Job: receive a charging connector's nose, pushed in by hand in the dark, and carry the spring that holds it. Measure depth from the rim plane, x and y from the nose's axis, with −y toward the wall.

The nose is round with a flat: radius 29.6 mm at the rim and 29.3 mm at its tip, flat 22.4 mm from the axis on the +y side. Its tip rests at depth 37. Slots in both its sides, 11 mm wide, run from depth 21 to 30. A steel strip, 9 × 0.8 mm, straddles the cup from behind, lying at depth 42.5; its legs reach the slots and spread to x ±35. The part closes the ASA holster's open underside, about 92 × 112 mm, its rear edge at y −71. The rim plane leans 28° from level, its front edge the higher. Two wall screws at x ±13, with 9.1 mm heads, are driven through the cup, square to the wall: their axes cross the rim plane at y −0.7 and are at depth 14 where they meet the cup's wall side, at y −27. Pulling the connector out takes up to 100 N. Outdoors; 20,000 a year.

It has to join an ASA body for good, so it is ASA too and is welded on. Injection moulding gives cup, plate and ribs in one shot.

The cup's radius is 30 mm at the rim, with draft, which leaves about 0.35 mm round the nose. A 3 mm flare at 45° catches a nose that arrives off centre. The cup is 37 mm deep, so its floor is the stop. Its wall is 2.5 mm, and the 3 mm plate follows the holster's outline.

Two ribs, 52.5 mm apart, carry the spring at depth 42.5, so that it can bow between them. Openings in both sides, narrowing from 12.4 to 9.3 mm for the 9 mm strip, let the legs reach the nose. Two more in the wall side, up to 14 mm wide, let the screwdriver through. All four have 3° of draft, because the mould halves shut against each other there.

The model, in CadQuery:

```python
"""Holster socket."""

from math import copysign, radians, tan
import cadquery as cq

DRAFT, SHUT_OFF = 0.6, 3  # walls lean by SHUT_OFF where the mould's halves meet along them
ROOT = 0.7  # inside radius at the foot of ribs and bosses
WALL = 3
HOLSTER_HALF = 46
HOLSTER_TAPER = 2
UNDERSIDE = 28
HEAD_TOP, HEAD_FRONT, BEVEL = 144, 101, 7
SOCKET_FROM_WALL, SOCKET_R, SOCKET_FLAT, SOCKET_DEPTH, SOCKET_WALL, SOCKET_COVE, FLARE = 71, 30, 22.8, 37, 2.5, 1.2, 3
CATCH_W = 9
CATCH_BITE = 4.8
CATCH_TAIL = 12.5
CATCH_SPAN, CATCH_Z = 52.5, SOCKET_DEPTH + SOCKET_WALL + 3  # the spring lies on two ribs and bows between them
HOLSTER_SCREWS = [(-13, 33), (13, 33)]
NOSE_L = 40
LOCK_AT = 11.5 - NOSE_L
LOCK_L = 9
LOCK_EDGE = SOCKET_DEPTH - NOSE_L - LOCK_AT + LOCK_L / 2  # where the parked nose hangs on a tooth
RIB_T = 1.6


def pads(points, w, h, z0, z1, draft=DRAFT):
    """Rectangular, w x h at z0, drafted toward z1."""
    level = cq.Plane(origin=(0, 0, z0), xDir=(copysign(1, z1 - z0), 0, 0), normal=(0, 0, z1 - z0))
    return cq.Workplane(level).pushPoints(points).rect(w, h).extrude(abs(z1 - z0), taper=draft)


def dee(r, flat, height, draft=DRAFT):
    """The Type 2 outline, flat up, drafted toward the top."""
    outline = (
        cq.Sketch()
        .circle(r)
        .push([(0, flat + r)])
        .rect(2 * r, 2 * r, mode="s")
        .reset()
        .clean()
    )
    return cq.Workplane("XY").placeSketch(outline).extrude(height, taper=draft)


def rounded(part, r):
    """The part with its outside edges rounded, but for those of its base."""
    met, shared = [], []
    for face in part.faces().vals():
        for edge in face.Edges():
            if any(edge.isSame(other) for other in met):
                shared.append(edge)
            met.append(edge)
    return part.newObject([e for e in shared if e.Center().z > 1]).fillet(r)


def holster_form():
    """The holster's lower body, its back on the wall at y = 0."""
    slant = tan(radians(HOLSTER_TAPER))
    side = [(HOLSTER_HALF - z * slant, z) for z in (-20, HEAD_TOP)]
    profile = (
        cq.Workplane("YZ")
        .polyline([(0, -30), (-HEAD_FRONT, -30), (5 - HEAD_FRONT, 150), (0, 150)])
        .close()
        .extrude(2 * HOLSTER_HALF, both=True)
    )
    return (
        cq.Workplane("XZ")
        .polyline(side + [(-x, z) for x, z in side[::-1]])
        .close()
        .extrude(200, both=True)
        .intersect(profile)
        .faces("<Y").edges("<X or >X").chamfer(BEVEL)
        .faces(">Y").edges("<X or >X").fillet(7)
    )


def socket_cup(wall=0):
    return rounded(dee(SOCKET_R + wall, SOCKET_FLAT + wall, SOCKET_DEPTH + wall), SOCKET_COVE + wall)


def within(p0, p1):
    return cq.selectors.BoxSelector(p0, p1, boundingbox=True)


form = (
    holster_form()
    .rotate((0, 0, 0), (1, 0, 0), UNDERSIDE)
    .translate((0, SOCKET_FROM_WALL, 0))
    .rotate((0, 0, 0), (0, 0, 1), 180)
)
slab = cq.Workplane("XY").box(300, 300, WALL, centered=(True, True, False)).intersect(form)
plate = slab.faces("<Z").wires().toPending().extrude(WALL, combine=False).intersect(slab)

body = (
    plate.union(socket_cup(SOCKET_WALL))
    .edges(within((-36, -36, WALL - 0.1), (36, 36, WALL + 0.1)))
    .fillet(SOCKET_WALL)  # keeps the wall even behind the flare
)

# stiffening ribs
body = body.union(pads([(-39, -10), (39, -10)], RIB_T, 60, 1, WALL + 3))
body = body.union(
    pads([(-CATCH_SPAN / 2, 0), (CATCH_SPAN / 2, 0)], RIB_T, CATCH_W + 3, SOCKET_DEPTH + 1, CATCH_Z)
)
# stub of the sprue, beside the spring
body = body.union(
    cq.Workplane("XY", origin=(0, -CATCH_W, SOCKET_DEPTH + 1))
    .circle(3.6 / 2)
    .extrude(CATCH_Z - SOCKET_DEPTH - 1, taper=DRAFT)
)

roof = SOCKET_DEPTH + SOCKET_WALL
body = body.edges(
    within((-41, -41, WALL - 0.1), (-37, 21, WALL + 0.1))
    + within((37, -41, WALL - 0.1), (41, 21, WALL + 0.1))
    + within((-28, -12, roof - 0.1), (28, 12, roof + 0.1))
).fillet(ROOT)

body = body.cut(socket_cup())
body = body.cut(dee(SOCKET_R + FLARE, SOCKET_FLAT + FLARE, FLARE + 1, 45))

# ways for the screwdriver and for the spring's legs
leg_x = (CATCH_SPAN + RIB_T + 8) / 2
body = body.cut(
    pads([(x, -SOCKET_R) for x, _ in HOLSTER_SCREWS], 14, 18, SOCKET_DEPTH + WALL, 2 * WALL, SHUT_OFF)
)
body = body.cut(
    pads([(-leg_x, 0), (leg_x, 0)], 8, CATCH_W + 3.4, CATCH_Z, LOCK_EDGE - CATCH_BITE - CATCH_TAIL, SHUT_OFF)
)

result = body
```
